Body of a small air gripper, 4,000 a year, 7 bar, 5 to 60 °C, under 30 g. Datum: centre of the rear face; x forward, y across, z through the thickness.

- Pistons: 13.85 mm, back to back across x 16. Seal lips, 14.4 free, run between y 2.8 and 6.2.
- Jaws: hubs 10.2 wide, on 3 × 20 pins at x 35, y ±15, up to 362 N each. Tails reach x 12.5. They swing 10°; shut, the arms stop at x 31.7, y ±5.75.
- Spring: 9.8 mm, along x from x 24.2. Its cap has a 4.2 bore.
- Port insert: 8.78 × 4, then 7.9 to x 7, with O-ring 6.5 × 1.
- Brass spools for M3: 15 long, flanges 7.5, at x 27, y ±9.25. Plain M3 holes at x 4.5, same y.
- Switches: 4 mm, y ±15.5, from the rear. Clamp inserts 3 × 4 at x 4.5, y ±14.25.
- Label: 25 × 9, x 16.5.
- Pressure-bar guides: 15 × 7.5, x 29.5, both faces.

Under 30 g with this much in it points to glass-filled nylon, and 4,000 a year pays for a mould with slides. The spools are moulded in.

The block is 40 × 40 × 20 mm, so the pins end flush. The cylinder keeps its moulded skin. It is drafted 0.5° from the middle, from 13.95 to 14.14 mm, so the pistons always have 0.1 mm or more. The mouths are 14.8 mm wide, and a short cone closes the lips on the way in.

The jaw slot is 10.6 mm wide at the pivots and leaves cheeks of 4.7 mm. With the work at the tips, a pin bears most when its jaw alone meets a fixed part, off centre. At 7 bar each piston pushes its tail with 107.8 N, 19 mm from the pin. The arms' teeth, 15 mm from the pin, bring the other jaw's moment: 107.8 × 19 / 15 = 136.5 N along x, and at 25° also 136.5 × tan 25° = 63.7 N outward. The part, 25 mm from the pin, answers both pistons with 2 × 107.8 × 19 / 25 = 163.9 N. Outward that makes 107.8 + 63.7 + 163.9 = 335.4 N, and with the 136.5 N at right angles 362 N. Each cheek takes half: 181 / (3 × 4.7) = 12.8 MPa. When the jaws shut on nothing, each stop, 9.25 mm from the pin, answers with 107.8 × 19 / 9.25 = 221 N at right angles to the piston's push: 246 N together. The pivot holes are reamed 0.03 mm tight.

A bridge between the cheeks holds the spring's pocket, the post for its cap and two stop pads. Four cored holes in the rear face even out the foot's thick wall. Hexagon pockets on both faces take M3 nuts over the spools.

The model, in FreeCAD:

```python
"""Housing. With stock, the housing as it leaves the mould, before it is reamed."""

import FreeCAD as App
import Part
from FreeCAD import Vector
from math import cos, radians, sin, tan

DRAFT = 0.5  # degrees, on moulded walls
PIN_PRESS = 0.03
BREAK = 0.3  # lead-in chamfers
FLOOR_R = 0.4  # half the radius round the floors of the cored holes
BODY_L, BODY_W, BODY_T = 40, 40, 20
FOOT_L, FOOT_T = 10.5, 16
EDGE_R = 0.8
PIVOT_X, PIVOT_Y = 35, 15
BORE_X, BORE_D = 16, 14
MOUTH_D = 14.8
SEAL_TRACK, LEAD_IN = 11, 1  # half length of the cylinder, and the 14 degree cone that closes the lip
SLOT_W = 10.5
SLOT_SPLIT = 29.5  # where the side slots meet the front slot
MOUNT_X, MOUNT_Y = 27, 9.25
NUT_AF, NUT_DEPTH = 5.7, 2.5  # takes an ISO 4032 M3 nut
BRIDGE_R = 3.7  # the bridge's corners, round the mounting sleeves
PAD_Y, PAD_W = 6.5, 1.5  # stop pads under the arms
POCKET_X, POCKET_D = 24.2, 10.4  # floor and width of the spring's pocket
POST_D, POST_H = 4, 6  # guides the spring's cap
RECESS_X, RECESS_L, RECESS_W, RECESS_DEPTH = 29.5, 15, 7.5, 1.3  # guide for the optional pressure bar
LABEL_X = 16.5
LABEL_L = 25
LABEL_W = 9
LABEL_GAP, LABEL_DEPTH = 0.25, 0.2
FOOT_HOLE_X, CLAMP_Y = 4.5, 14.25
M3_CLEAR = 3.4
SENSOR_Y, SENSOR_D = 15.5, 4.1  # takes 4 mm smooth-barrel inductive switches; it opens into the bore's mouth, outside the seals
AIRWAY_D = 2.5
CORING_Y, CORING_Z, CORING_D, CORING_DEPTH = 5.2, 5.3, 2.4, 8.3  # evens the foot's wall, from the base
OPEN, OVERCLOSE = 8, 2  # degrees each side of parallel
ARM_UNDER = 3
PIN_D = 3
BORE_BREAK = 0.15  # lead-in of the pivot holes
BOSS_H = 0.8
BACK_FLANGE = 1.6
SEAL_GROOVE_W = 3
SEAL_W = 2.55
SLEEVE_D = 4.5
SLEEVE_FLANGE_D, SLEEVE_FLANGE_T = 7.5, 1  # each flange is the whole floor of a nut pocket
PORT_SEAT_D, PORT_BODY_L, PORT_L = 8.7, 4, 7  # the face takes a fitting's gasket of 8
RING_BORE = 8.1
RING_AT = 4.8
CLAMP_INSERT_D = 3
BRIDGE_TOP = MOUNT_X + BRIDGE_R
SLEEVE_L = BODY_T - 2 * NUT_DEPTH
GROOVE_AT = BOSS_H + BACK_FLANGE
FLANGE_AT = GROOVE_AT + SEAL_GROOVE_W
SEAL_AT = FLANGE_AT - SEAL_W
SIDES = (-1, 1)
X_AXIS, Y_AXIS, DOWN = Vector(1, 0, 0), Vector(0, 1, 0), Vector(0, 0, -1)


def lean(height):
    """What the draft takes off a wall of this height."""
    return height * tan(radians(DRAFT))


def mirrored(x, y, z=0):
    """A place on each side of the centre line."""
    return [Vector(x, side * y, z) for side in SIDES]


def outline(points):
    """A closed wire through these corners."""
    return Part.makePolygon(points + points[:1])


def arm_underside(y, angle):
    """The x of an arm's underside, y from the centre line, when its jaw is open by this angle."""
    a = radians(angle)
    return PIVOT_X - ARM_UNDER / cos(a) + (PIVOT_Y - y) * tan(a)


PAD_TOP = round(arm_underside(PAD_Y - PAD_W / 2, -OVERCLOSE), 2)  # shut, the arms land on the pads


def housing_block():
    """The housing's skin: body and foot, with rounded edges."""
    body = Part.makeBox(BODY_L - FOOT_L, BODY_W, BODY_T, Vector(FOOT_L, -BODY_W / 2, -BODY_T / 2))
    body = body.makeFillet(EDGE_R, body.Edges)
    block = Part.makeBox(BORE_X, BODY_W, FOOT_T, Vector(0, -BODY_W / 2, -FOOT_T / 2))
    block = block.makeFillet(EDGE_R, block.Edges)
    return block.fuse(body).removeSplitter()


def cross_bore():
    """The cylinder, left as it comes off the polished cores: drafted from the middle, at size where the lips rest, with a lead-in and a mouth at each end."""
    middle = BORE_D / 2 - lean(SEAL_AT)
    half = [(middle + lean(SEAL_TRACK), SEAL_TRACK), (MOUTH_D / 2 - lean(BODY_W / 2 - SEAL_TRACK), SEAL_TRACK + LEAD_IN), (MOUTH_D / 2, BODY_W / 2), (0, BODY_W / 2)]
    section = [(r, -y) for r, y in reversed(half)] + [(middle, 0)] + half
    face = Part.Face(outline([Vector(BORE_X + r, y, 0) for r, y in section]))
    return face.revolve(Vector(BORE_X, 0, 0), Y_AXIS, 360)


def bridge():
    """What joins the cheeks in front of the bore, with the stop pads. Its sides lean like the open tails."""
    slope = tan(radians(OPEN))
    side = MOUNT_Y + BRIDGE_R / cos(radians(OPEN))
    half = [(BRIDGE_TOP, side + BRIDGE_R * slope), (BORE_X, side - (MOUNT_X - BORE_X) * slope)]
    corners = half + [(x, -y) for x, y in reversed(half)]
    part = Part.Face(outline([Vector(x, y, -BODY_T / 2) for x, y in corners])).extrude(Vector(0, 0, BODY_T))
    # The two upright edges at the front
    front = [e for e in part.Edges if e.CenterOfMass.x > BRIDGE_TOP - 0.01 and abs(e.CenterOfMass.z) < 0.01]
    part = part.makeFillet(BRIDGE_R, front)
    for place in mirrored(MOUNT_X, PAD_Y):
        corner = place + Vector(0, -PAD_W / 2, -BODY_T / 2)
        part = part.fuse(Part.makeBox(PAD_TOP - MOUNT_X, PAD_W, BODY_T, corner))
    return part.removeSplitter()


def fork(root, mouth):
    """Section of the slot between the cheeks, drafted from its root and flared at its mouth."""
    wide = SLOT_W / 2 + lean(mouth - root)
    half = [(root, SLOT_W / 2), (mouth - BREAK, wide), (mouth, wide + BREAK)]
    return [(u, -z) for u, z in half] + half[::-1]


def spring_pocket():
    """The round pocket in the bridge, with a lead-in between the cheeks and a post in its middle."""
    r = POCKET_D / 2
    section = [(POCKET_X, 0), (BRIDGE_TOP, 0), (BRIDGE_TOP, r + BREAK), (BRIDGE_TOP - BREAK, r), (POCKET_X, r - 2 * lean(BRIDGE_TOP - POCKET_X))]
    pocket = Part.Face(outline([Vector(x, y, 0) for x, y in section])).revolve(Vector(0, 0, 0), X_AXIS, 360)
    pocket = pocket.makeFillet(BREAK, [e for e in pocket.Edges if e.CenterOfMass.x < POCKET_X + 0.01])
    pocket = pocket.common(Part.makeBox(BODY_L, BODY_W, SLOT_W, Vector(0, -BODY_W / 2, -SLOT_W / 2)))
    post = Part.makeCone(POST_D / 2 + lean(POST_H), POST_D / 2, POST_H, Vector(POCKET_X, 0, 0), X_AXIS)
    post = post.makeChamfer(2 * BREAK, [e for e in post.Edges if e.CenterOfMass.x > POCKET_X + POST_H - 0.01])
    return pocket.cut(post)


def jaw_slot():
    """The room between the cheeks, open at the front and down both sides, and the spring's pocket."""
    front = outline([Vector(x, -BODY_W / 2, z) for x, z in fork(SLOT_SPLIT, BODY_L)])
    slot = Part.Face(front).extrude(Vector(0, BODY_W, 0))
    for root, end in ((MOUNT_Y, SLOT_SPLIT), (BODY_W / 2 - 2 * EDGE_R, BODY_L)):
        for side in SIDES:
            section = outline([Vector(BORE_X, side * y, z) for y, z in fork(root, BODY_W / 2)])
            slot = slot.fuse(Part.Face(section).extrude(Vector(end - BORE_X, 0, 0)))
    slot = slot.removeSplitter().cut(bridge())
    return slot.fuse(spring_pocket()).removeSplitter()


def port_seat():
    """Takes the port insert: a lead-in, the press seat, a cone and the O-ring's smooth bore. The insert stops on its floor."""
    seat, ring = PORT_SEAT_D / 2, RING_BORE / 2
    section = [(0, 0), (PORT_L, 0), (PORT_L, ring), (RING_AT, ring), (PORT_BODY_L, seat), (BREAK, seat), (0, seat + BREAK)]
    return Part.Face(outline([Vector(x, y, 0) for x, y in section])).revolve(Vector(0, 0, 0), X_AXIS, 360)


def base_bores(stock=0):
    """What enters from the base: port and airway, switch bores and coring."""
    bores = [Part.makeCylinder(AIRWAY_D / 2, BORE_X, Vector(0, 0, 0), X_AXIS)]
    for place in mirrored(0, SENSOR_Y):
        bores.append(Part.makeCylinder(SENSOR_D / 2 - stock, BORE_X, place, X_AXIS))
        bores.append(Part.makeCone(SENSOR_D / 2 + BREAK, SENSOR_D / 2 - stock, BREAK + stock, place, X_AXIS))
    for z in (-CORING_Z, CORING_Z):
        for place in mirrored(0, CORING_Y, z):
            core = Part.makeCone(CORING_D / 2, CORING_D / 2 - lean(CORING_DEPTH), CORING_DEPTH, place, X_AXIS)
            floor = [e for e in core.Edges if e.CenterOfMass.x > CORING_DEPTH - 0.01]
            bores.append(core.makeFillet(2 * FLOOR_R, floor))
    return port_seat().multiFuse(bores).removeSplitter()


def bar_guide():
    """The recess in each broad face in which the optional pressure bar's hook slides."""
    wires = []
    for depth in (0, RECESS_DEPTH):
        inset = depth * tan(radians(2 * DRAFT))
        x, y = RECESS_L / 2 - inset, RECESS_W / 2 - inset
        wires.append(outline([Vector(RECESS_X + i * x, j * y, -depth) for i, j in ((-1, -1), (1, -1), (1, 1), (-1, 1))]))
    recess = Part.makeLoft(wires, True, True)
    return recess.makeFillet(BREAK, [e for e in recess.Edges if e.CenterOfMass.z < -0.1])


def nut_pocket():
    """A drafted hexagon, down from its mouth."""
    wires = []
    for depth in (0, NUT_DEPTH):
        r = (NUT_AF / 2 - lean(depth)) / cos(radians(30))
        wires.append(outline([Vector(r * cos(radians(a)), r * sin(radians(a)), -depth) for a in range(0, 360, 60)]))
    return Part.makeLoft(wires, True, True)


def sleeve_blank():
    """Outside of a mounting sleeve: a spool with a flange at each end."""
    blank = Part.makeCylinder(SLEEVE_D / 2, SLEEVE_L, Vector(0, 0, -SLEEVE_L / 2))
    flanges = [Part.makeCylinder(SLEEVE_FLANGE_D / 2, SLEEVE_FLANGE_T, Vector(0, 0, z)) for z in (-SLEEVE_L / 2, SLEEVE_L / 2 - SLEEVE_FLANGE_T)]
    return blank.multiFuse(flanges).removeSplitter()


def label_seat():
    """The slot, across the body, that takes the label."""
    r = LABEL_W / 2 + LABEL_GAP
    y = LABEL_L / 2 + LABEL_GAP - r
    z = BODY_T / 2
    a, b = Vector(LABEL_X + r, y, z), Vector(LABEL_X - r, y, z)
    c, d = Vector(LABEL_X - r, -y, z), Vector(LABEL_X + r, -y, z)
    wire = Part.Wire([
        Part.Arc(a, Vector(LABEL_X, y + r, z), b).toShape(),
        Part.LineSegment(b, c).toShape(),
        Part.Arc(c, Vector(LABEL_X, -y - r, z), d).toShape(),
        Part.LineSegment(d, a).toShape(),
    ])
    return Part.Face(wire).extrude(Vector(0, 0, -LABEL_DEPTH))


stock = 0

pivot_d = PIN_D - PIN_PRESS - 2 * stock
housing = housing_block()
for room in (cross_bore(), jaw_slot(), base_bores(stock)):
    housing = housing.cut(room)
# The mounting sleeves are moulded in
for place in mirrored(MOUNT_X, MOUNT_Y):
    housing = housing.cut(sleeve_blank().translated(place))
# Both broad faces are alike
for turn in (0, 180):
    # Guide for the pressure bar
    tools = [bar_guide().translated(Vector(0, 0, BODY_T / 2))]
    # Nut pockets, down to the sleeves' flanges
    for place in mirrored(MOUNT_X, MOUNT_Y, BODY_T / 2):
        tools.append(nut_pocket().translated(place))
    # Pivot holes
    sink_r = PIN_D / 2 + BORE_BREAK
    for place in mirrored(PIVOT_X, PIVOT_Y, BODY_T / 2):
        tools.append(Part.makeCylinder(pivot_d / 2, BODY_T / 2, place, DOWN))
        tools.append(Part.makeCone(sink_r, pivot_d / 2, sink_r - pivot_d / 2, place, DOWN))
    for tool in tools:
        housing = housing.cut(tool.rotated(Vector(0, 0, 0), X_AXIS, turn))
# Foot: mounting holes, and holes for the clamp inserts, which cross the switch bores
for y, d in ((MOUNT_Y, M3_CLEAR), (CLAMP_Y, CLAMP_INSERT_D)):
    for place in mirrored(FOOT_HOLE_X, y, FOOT_T / 2):
        housing = housing.cut(Part.makeCylinder(d / 2, FOOT_T, place, DOWN))
# Seat of the label
housing = housing.cut(label_seat())

result = housing.removeSplitter()
Part.show(result)
```
